A laboratory mixer stands on four of these. Each must hold the housing's flat floor 20 mm above the bench, grip a smooth worktop and soften vibration.

Take the screw's axis and the housing floor as datum. An aluminium sleeve, 8 mm outside, comes down through the floor and ends 4 mm below it. A 12 mm washer, 1 mm thick, is drawn up hard against the sleeve's end by an M4 pan-head screw (head 8 mm across, 3.1 mm high). The foot has to be held by that washer, and neither washer nor screw may touch the bench.

The machine weighs 70 N. When someone leans on its tray, one foot can carry 110 N. Detergent and 70% ethanol run down to the bench. We use 8,000 a year.

Grip, damping and resistance to ethanol point to EPDM, moulded in one piece.

The foot is a hollow cup, open underneath. It is 46 mm across under the floor and widens to 54 mm at the bench, where it stands on a ring 7 mm wide before its edges are rounded. The wide ring resists rocking when a hand loads one side. The hollow hides the screw: the head's lowest point is about 12 mm above the bench.

The web round the sleeve is 4.5 mm thick, while the washer stops 4 mm below the floor. Tightening therefore squeezes the rubber by 0.5 mm and no more, because the sleeve takes the rest of the screw's force. The foot stays tight without being crushed.

The walls are 7 to 8 mm thick and the hollow widens downward, so the foot strips off its core.

The model, in build123d:

```python
"""Foot, about the screw's axis: the bench is at z = 0, the housing floor at z = 20."""

from build123d import *

BELLY = 20
FOOT_D, FOOT_TOP_D, FOOT_WEB = 54, 46, 4.5  # the washer squeezes the web to 4
SLEEVE_D = 8

r, top, web = FOOT_D / 2, FOOT_TOP_D / 2, BELLY - FOOT_WEB
with BuildPart() as foot:
    with BuildSketch(Plane.XZ) as section:
        with BuildLine():
            RadiusArc((top, BELLY), (r, 0), 55)
            Polyline((r, 0), (r - 7, 0), (top - 6, web), (SLEEVE_D / 2, web), (SLEEVE_D / 2, BELLY), (top, BELLY))  # hollow underneath
        make_face()
        fillet(section.vertices().filter_by(lambda v: v.X > 5), 1.5)
    revolve(axis=Axis.Z)

result = foot.part
```
